Half the body of a duplex LC fibre coupler, the half that enters the panel. x runs from the joint face, y and z from midway between the fibres; mm.
- Ports at y ±3.125: pocket 4.60–4.75 square, end wall x 0.6–0.7; ferrule boss 2.87–2.97 across, tip x 4.0–4.1, entry 1.4–1.5; latch ears pressed to z 3.85, caught at x 9.9–10.0 over 4.5 width; lever way 2.6–2.7 wide to z 5.3.
- Mouth x 14.5–14.7; above z 3.1, 12.6–12.8.
- Loose sleeves 1.62×6.8, half in each boss.
- Mating half: flange 15.2×13; pins 1.9×4 at (±4.4, −4.45), 1.3×1.6 at (4.1, 5.3); ridges 0.6×0.5 to melt: 11 long at z ±6.75, 8 upright at (0, 1.3).
- Hole 13.3 +0.1 square in 1.2–1.7 sheet; in and out by hand; holds 40 N.
- 500,000 a year; −40 to 75 °C. House rule for rigid mouldings: 1 mm walls, 0.5° draft.

The panel hole leaves almost nothing beside two ports, so this half must hold the sheet above and below. I mould it in ABS, with slides from both those sides.

Each roof opening does two jobs: its outer end at x 9.95 catches the connector, and a 2.45 mm wide arm inside it catches the sheet. A third arm, 6 mm wide, lies under the floor, which is cored out so that the arm can bend; the coring's round ends also take the long pins. The steps stand 1.87 mm from the rib, for the thickest sheet. Two pads 0.25 mm high take up the hole's height, so that every barb keeps its catch.

The boss wall round a sleeve chamber is only 0.55 mm, too thin for the house rule. A 1 mm pilot is moulded and drilled to 1.8 mm, and the drill's point leaves the lip that retains the sleeve. Undrafted lands hold the drafted pockets to size. Shallow traps take the melted ridges.

The roof and floor openings, the rib's sheet face that continues their inner ends, the lever ways and the small pin's hole have 0.5° a side; straight, they would miss the house rule by all of it. Each widens the way its slide or core leaves, which takes 0.035 mm a side at most. The roof openings therefore start 4.6 mm wide, as from 4.65 mm they would thin the side walls to 0.98 mm. The lever ways start at 2.62 mm and reach 2.67 mm at the mouth. The locking faces lean from x 9.95 to 9.975, and the port allows 10.0.

The part still misses the house rule in its boss walls, end wall and guide lands, and the port leaves no cure for any of them. A drilled boss wall is 0.55 mm thick, 0.45 mm too thin; the widest boss that the port allows, 2.97 mm, would leave 0.68 mm at most round the 1.62 mm sleeve. The end wall is 0.65 mm thick, 0.35 mm too thin; the port allows it 0.7 mm at most. The guide lands have no draft: 0.5° on them would open the pocket to 4.84 mm, and the port allows 4.75 mm. Whether the rule admits all three is for the lead engineer to choose before the tool is cut.

The model, in FreeCAD:

```python
"""Senior housing."""

from math import radians, tan
import FreeCAD as App
import Part
from FreeCAD import Vector

WIDTH = 13.0  # at the fibres' level; the sides' draft brings it to 12.9 at roof and floor
CORNER, RIB_HEIGHT, RIB_BLEND, MOUTH_BLEND = 0.6, 15.2, 0.2, 0.15
WALL, DRAFT = 1.02, 0.5
SLOPE = tan(radians(DRAFT))
PITCH = 6.25
PORTS = (-PITCH / 2, PITCH / 2)
END_WALL, BOSS_D, BOSS_TIP_D, BOSS_TIP, BOSS_CHAMFER = 0.65, 2.96, 2.9, 4.05, 0.2
ENTRY_D, CHAMBER_D, CHAMBER_END, CHAMBER_MOUTH = 1.42, 1.8, 3.5, 2.4  # the lip is wider than the sleeve's float
PILOT_D, DRILL_POINT = 1.0, 118  # the chamber is cored small and drilled to size, as its wall is too thin to mould
POCKET, POCKET_CORNER, MOUTH, LEAD_IN = 4.6, 0.2, 5.3, 0.4
GUIDE, WALL_LAND, FLOOR_LAND, FLOOR_LANDS_APART = 4.66, 2.2, 0.7, 2.8  # the pocket has draft, and stays within 4.60 to 4.75 on these undrafted guide lands
LEDGE_SLOT, LEDGE_TOP, EAR_MOUTH, LEVER_SLOT, CATCH = 3.4, 3.1, 4.25, 2.62, 9.95  # the lever slots' draft brings them to 2.67 at the mouth
EAR_WAY = 4.65
ROOF_OPENING = 4.6  # at its floor; the draft brings it to 4.65 at the roof, and the side walls keep 1 mm
SHOULDER, SHOULDER_LAND, OPENING_FLOOR = 3.85, 0.25, 3.6  # the shoulders ramp down to the locking faces
SENIOR_LENGTH, SENIOR_TOP, SENIOR_RIB = 14.6, 6.45, 1.8
CUT_BACK, CUT_BACK_R, SENIOR_SLOT_TOP, OPENING_CORNER = 12.7, 1.8, 6.0, 0.4
RELIEF_WIDTH, RELIEF_LOW, RELIEF_HIGH = 5.6, -2.5, -1.25
RELIEF_DEPTH = 0.8
CORING_WIDTH, CORING_HEIGHT, CORING_Z, CORING_END = 10.8, 2.0, -4.45, 13.5  # the lower latch is rooted at its end
PRINT_D, PRINT_DEPTH = 1.5, 0.05
UPPER_PRINTS, LOWER_PRINTS = [(-5.3, 5.3), (0, 4.85), (5.3, 5.3)], [(-4.7, -3.5), (4.7, -3.5)]
PANEL, CUT_OUT, PANEL_PLAY = 1.7, 13.3, 0.15  # the thickest sheet, its square hole (+0.1), and the play on both
PAD, PAD_WIDTH, PAD_Y = CUT_OUT - PANEL_PLAY - 2 * SENIOR_TOP, 1.4, 4.9  # two rigid pads under the body fill the hole's height
LATCH_TOE, LATCH_STEP, LATCH_RAMP = 2.95, SENIOR_RIB + PANEL + PANEL_PLAY, 7.3
LATCH_WIDTH, ROOT_BLEND = 2.5, 0.2
STEP_LEAN = 0.05
LATCH_CREST = LATCH_STEP + STEP_LEAN
BARB = 0.5
LOWER_LATCH_WIDTH, LOWER_OPENING = 6.0, 8.0
JUNIOR_LENGTH = 11.1
SLOT_LEAD, SLOT_FALL = 0.8, 0.08  # each roof thickens to a full wall just behind its mouth
UPPER_RAMP = [(LATCH_STEP, SENIOR_TOP), (LATCH_RAMP, SENIOR_TOP), (LATCH_CREST, SENIOR_TOP + BARB)]
LOWER_RAMP = [(LATCH_TOE, -SENIOR_TOP), (LATCH_TOE, -SENIOR_TOP - PAD), (LATCH_STEP, -SENIOR_TOP - PAD),
              (LATCH_CREST, -SENIOR_TOP - PAD - BARB), (LATCH_RAMP, -SENIOR_TOP)]
PAD_RAMP = [(SENIOR_RIB / 2, -SENIOR_TOP), (SENIOR_RIB / 2, -SENIOR_TOP - PAD), (LATCH_CREST, -SENIOR_TOP - PAD), (LATCH_RAMP, -SENIOR_TOP)]  # rooted in the rib
SENIOR_SLOT = [(SENIOR_RIB, OPENING_FLOOR), (CUT_BACK + CUT_BACK_R, OPENING_FLOOR), (CUT_BACK, SENIOR_SLOT_TOP),
               (CUT_BACK - SLOT_LEAD, SENIOR_TOP - WALL + (CUT_BACK - SLOT_LEAD - CATCH) * SLOPE),
               (CATCH, SENIOR_TOP - WALL), (SENIOR_RIB, SENIOR_TOP - WALL - SLOT_FALL)]
# What the draft takes off the rib's sheet face, in one plane with the latch openings' inner ends
SHEET_LEAN = [(SENIOR_RIB - (z - OPENING_FLOOR) * SLOPE, z) for z in (SENIOR_TOP - 2 * CORNER, RIB_HEIGHT)]
SHEET_LEAN += [(SENIOR_LENGTH, RIB_HEIGHT), (SENIOR_LENGTH, SENIOR_TOP - 2 * CORNER)]
SHOULDER_RAMP = [(0, EAR_MOUTH), (0, SHOULDER - CATCH * SLOPE), (CATCH + SHOULDER_LAND, SHOULDER), (JUNIOR_LENGTH, EAR_MOUTH)]
PIN_HOLE = 1.4
PIN_AT = (-4.1, 5.3)  # y and z on the mating half, whose y runs the other way; the ridges are listed likewise
RIDGE_BASE = 0.6
TRAP_WIDTH = 0.8
TRAP_DEPTH = 0.2
RIDGES = [(0, 6.75, 11, 0), (0, 1.3, 8, 90), (0, -6.75, 11, 0)]  # y, z, length and turn of the energy directors

ORIGIN, X_AXIS, Z_AXIS = Vector(0, 0, 0), Vector(1, 0, 0), Vector(0, 0, 1)
TOUCH = 0.001  # for picking edges by their place


def placed(solid, places):
    """Copies of a part, at those places across the width."""
    return Part.makeCompound([solid.translated(Vector(0, y, 0)) for y in places])


def laid(solid, x, places, z=0):
    """Copies of an upright part, laid along the x axis at those places across the width."""
    lying = solid.copy()
    lying.Placement = App.Placement(Vector(x, 0, z), App.Rotation(Vector(1, 1, 1), 120))
    return placed(lying, places)


def filled(points):
    return Part.Face(Part.makePolygon(points + points[:1]))


def across(outline, width=LEVER_SLOT, places=PORTS):
    """A side outline, extruded to that width about each place."""
    prism = filled([Vector(x, -width / 2, z) for x, z in outline]).extrude(Vector(0, width, 0))
    return placed(prism, places)


def block(width, depth, length, slope):
    """An upright block about the z axis, whose four sides widen upward by that slope."""
    sections = []
    for z in (0, length):
        x, y = width / 2 + z * slope, depth / 2 + z * slope
        corners = [Vector(-x, -y, z), Vector(x, -y, z), Vector(x, y, z), Vector(-x, y, z)]
        sections.append(Part.makePolygon(corners + corners[:1]))
    return Part.makeLoft(sections, True, True)


def rounded_block(corners, length, slope):
    """An upright block round those corners (x, y, radius, first and last angle), widening upward by that slope."""
    sections = []
    for z in (0, length):
        arcs = [Part.makeCircle(r + z * slope, Vector(x, y, z), Z_AXIS, first, last) for x, y, r, first, last in corners]
        edges = []
        for arc, following in zip(arcs, arcs[1:] + arcs[:1]):
            edges += [arc, Part.makeLine(arc.Vertexes[-1].Point, following.Vertexes[0].Point)]
        sections.append(Part.Wire(edges))
    return Part.makeLoft(sections, True, True)


def rounded_corners(width, depth, left, right):
    """The corners of a rectangle, with one radius at its left and one at its right."""
    x, y = width / 2, depth / 2
    return [(x - right, y - right, right, 0, 90), (left - x, y - left, left, 90, 180),
            (left - x, left - y, left, 180, 270), (x - right, right - y, right, 270, 360)]


def rounded_square(size, corner):
    return rounded_corners(size, size, corner, corner)


def port_rooms(mouth, rib):
    """Both LC ports, without their bosses and lever slots."""
    # ways for the ears of the connectors' latches, under the shoulders
    ear_ways = laid(block(EAR_WAY, EAR_MOUTH - LEDGE_TOP, rib - mouth, SLOPE), mouth, PORTS, (LEDGE_TOP + EAR_MOUTH) / 2)
    ear_ways = ear_ways.cut(across(SHOULDER_RAMP, EAR_WAY))
    # pockets for the connectors' frames
    depth = mouth - END_WALL
    pockets = laid(rounded_block(rounded_square(POCKET, POCKET_CORNER), depth, SLOPE), END_WALL, PORTS)
    # guide lands: one on each outer wall, two on each floor
    wall = (PITCH + GUIDE) / 2
    wall_land = [(wall, -WALL_LAND / 2), (wall + LEAD_IN, -POCKET / 2), (wall + LEAD_IN, POCKET / 2), (wall, WALL_LAND / 2)]
    lands = [
        filled([Vector(END_WALL, side * y, z) for y, z in wall_land]).extrude(Vector(depth, 0, 0))
        for side in (-1, 1)
    ]
    lands += [
        Part.makeBox(depth, FLOOR_LAND, LEAD_IN,
                     Vector(END_WALL, y + side * FLOOR_LANDS_APART / 2 - FLOOR_LAND / 2, -GUIDE / 2 - LEAD_IN))
        for y in PORTS for side in (-1, 1)
    ]
    # slots between the ledges, which widen by their draft
    slots = laid(block(LEDGE_SLOT, OPENING_FLOOR, mouth - WALL, SLOPE), WALL, PORTS, OPENING_FLOOR / 2)
    # lead-ins
    lead_ins = laid(rounded_block(rounded_square(MOUTH, POCKET_CORNER + LEAD_IN), -LEAD_IN, 1), mouth, PORTS)
    return ear_ways.fuse(pockets).cut(lands).fuse(slots).fuse(lead_ins)


def sleeve_boss():
    """A boss, with the ferrule's funnel and entry in its tip."""
    profile = [(END_WALL, 0), (CHAMBER_END, 0), (CHAMBER_END, ENTRY_D / 2), (BOSS_TIP, ENTRY_D / 2),
               (BOSS_TIP, BOSS_TIP_D / 2), (END_WALL, BOSS_D / 2)]
    boss = filled([Vector(x, y, 0) for x, y in profile]).revolve(ORIGIN, X_AXIS, 360)
    return boss.makeChamfer(BOSS_CHAMFER, [e for e in boss.Edges if e.CenterOfMass.x > BOSS_TIP - TOUCH])


def chamber_pilots():
    """Both sleeve chambers as moulded: pilots for the drill."""
    return placed(Part.makeCone(PILOT_D / 2, PILOT_D / 2 - CHAMBER_END * SLOPE, CHAMBER_END, ORIGIN, X_AXIS), PORTS)


def box(length, top, bottom, blend=0):
    """A box with rounded long edges and a blend round its far end; its sides have draft upward and downward."""
    side = [(WIDTH / 2 - abs(z) * SLOPE, z) for z in (bottom, 0, top)]
    outline = side + [(-y, z) for y, z in reversed(side)]
    plain = filled([Vector(0, y, z) for y, z in outline]).extrude(Vector(length, 0, 0))
    long_edges = [
        e for e in plain.Edges
        if abs(e.CenterOfMass.x - length / 2) < TOUCH and abs(e.CenterOfMass.z) > CORNER
    ]
    plain = plain.makeFillet(CORNER, long_edges)
    if blend:
        plain = plain.makeFillet(blend, [e for e in plain.Edges if e.CenterOfMass.x > length - TOUCH])
    return plain


def senior_box():
    # cut back for the connectors' triggers
    notch = Part.makeBox(SENIOR_TOP, 2 * WIDTH, SENIOR_TOP, Vector(CUT_BACK, -WIDTH, LEDGE_TOP))
    notch = notch.makeFillet(CUT_BACK_R, [
        e for e in notch.Edges
        if e.CenterOfMass.x < CUT_BACK + TOUCH and e.CenterOfMass.z < LEDGE_TOP + TOUCH
    ])
    body = box(SENIOR_LENGTH, SENIOR_TOP, -SENIOR_TOP).cut(notch).Solids[0]
    rounds = [f for f in body.Faces if isinstance(f.Surface, Part.Cylinder)]
    cove_face = max(rounds, key=lambda f: f.CenterOfMass.x)
    cove = [e for e in cove_face.Edges if abs(e.CenterOfMass.y) < CORNER]
    # softened edges round the mouth
    return body.makeFillet(MOUTH_BLEND, [
        e for e in body.Edges
        if e.CenterOfMass.x > CUT_BACK - MOUTH_BLEND and not any(e.isSame(c) for c in cove)
    ])


def shell(body, length, rib):
    """A housing's box with its half of the rib, and both ports."""
    lean = across(SHEET_LEAN, 2 * WIDTH, [0])
    flange = (
        box(rib, RIB_HEIGHT / 2, -RIB_HEIGHT / 2, RIB_BLEND)
        .cut(lean)
        .cut(lean.rotated(ORIGIN, X_AXIS, 180))
    )
    return (
        body.fuse(flange)
        .cut(port_rooms(length, rib))
        .fuse(placed(sleeve_boss(), PORTS))
        .cut(chamber_pilots())
    )


def latch_openings(root, width, latch_width, places):
    """The U-shaped openings round panel latches, as they lie in the roof; they widen outward by their draft."""
    height = RIB_HEIGHT / 2 - OPENING_FLOOR  # past the barbs, so that their sides have draft too
    outline = rounded_corners(root - SENIOR_RIB, width, OPENING_CORNER, ROOT_BLEND)
    latch = block(root, latch_width, height, -SLOPE).translated(Vector(LATCH_TOE + root / 2, 0, OPENING_FLOOR))
    opening = rounded_block(outline, height, SLOPE).translated(Vector((SENIOR_RIB + root) / 2, 0, OPENING_FLOOR))
    opening = opening.cut(latch).Solids[0]
    opening = opening.makeFillet(ROOT_BLEND, [  # the two corners at the latch's root
        e for e in opening.Edges
        if e.CenterOfMass.x > root - ROOT_BLEND and abs(e.CenterOfMass.y) < latch_width / 2
    ])
    return placed(opening, places)


def roof_openings():
    """Round the two upper latches; their outer ends are the connectors' locking faces."""
    return latch_openings(CATCH, ROOF_OPENING, LATCH_WIDTH, PORTS)


def floor_opening():
    return latch_openings(CORING_END, LOWER_OPENING, LOWER_LATCH_WIDTH, [0]).rotated(ORIGIN, X_AXIS, 180)


def floor_coring():
    """The thick floor is cored out, and the lower latch bends into it"""
    radius = CORING_HEIGHT / 2
    reach = CORING_WIDTH / 2 - radius
    ends = [(reach, 0, radius, -90, 90), (-reach, 0, radius, 90, 270)]
    return laid(rounded_block(ends, CORING_END, -SLOPE), 0, [0], CORING_Z)


def joint_recesses():
    """The locating pin's hole and flash traps for the energy directors, in the senior housing's joint face."""
    recesses = [Part.makeCone(PIN_HOLE / 2, PIN_HOLE / 2 - SENIOR_RIB * SLOPE, SENIOR_RIB,
                              Vector(0, -PIN_AT[0], PIN_AT[1]), X_AXIS)]
    for y, z, length, turn in RIDGES:
        span = length + TRAP_WIDTH - RIDGE_BASE
        trap = Part.makeBox(TRAP_DEPTH, span, TRAP_WIDTH, Vector(0, -y - span / 2, z - TRAP_WIDTH / 2))
        recesses.append(trap.rotated(Vector(0, -y, z), X_AXIS, turn))
    return recesses


def lever_ways():
    """Ways for the connectors' levers; from the locking faces to the mouth they widen by their draft."""
    half = [(0, LEVER_SLOT / 2), (CATCH, LEVER_SLOT / 2), (SENIOR_LENGTH, LEVER_SLOT / 2 + (SENIOR_LENGTH - CATCH) * SLOPE)]
    outline = half + [(x, -y) for x, y in reversed(half)]
    plan = filled([Vector(x, y, 0) for x, y in outline]).extrude(Vector(0, 0, SENIOR_TOP))
    return placed(across(SENIOR_SLOT, EAR_WAY, [0]).common(plan), PORTS)


def senior_moulding():
    # reliefs at the foot of the walls
    reliefs = laid(block(RELIEF_WIDTH, RELIEF_HIGH - RELIEF_LOW, -RELIEF_DEPTH, SLOPE),
                   SENIOR_LENGTH, PORTS, (RELIEF_LOW + RELIEF_HIGH) / 2)
    housing = (
        shell(senior_box(), SENIOR_LENGTH, SENIOR_RIB)
        .cut(lever_ways())
        .cut(reliefs)
        .fuse(across(UPPER_RAMP, LATCH_WIDTH))  # upper panel latches
        .cut(roof_openings())
        .fuse(across(LOWER_RAMP, LOWER_LATCH_WIDTH, [0]))  # lower panel latch between its two pads
        .fuse(across(PAD_RAMP, PAD_WIDTH, [-PAD_Y, PAD_Y]))
        .cut(floor_opening())
        .cut(floor_coring())
    )
    for face, prints in ((CUT_BACK, UPPER_PRINTS), (SENIOR_LENGTH, LOWER_PRINTS)):  # ejector prints
        housing = housing.cut([
            Part.makeCylinder(PRINT_D / 2, CUT_BACK_R, Vector(face - PRINT_DEPTH, y, z), X_AXIS)
            for y, z in prints
        ])
    return housing.cut(joint_recesses())


moulding = senior_moulding()

chamber = Part.makeCylinder(CHAMBER_D / 2, CHAMBER_END, ORIGIN, X_AXIS)
chamber_mouth = Part.makeCone(CHAMBER_MOUTH / 2, 0, CHAMBER_MOUTH / 2, ORIGIN, X_AXIS)
drill_point = Part.makeCone(CHAMBER_D / 2, 0, CHAMBER_D / 2 / tan(radians(DRILL_POINT / 2)), Vector(CHAMBER_END, 0, 0), X_AXIS)

housing = (
    moulding
    .cut(placed(chamber, PORTS))
    .cut(placed(chamber_mouth, PORTS))
    .cut(placed(drill_point, PORTS))
    .removeSplitter()
)

result = housing
Part.show(result)
```
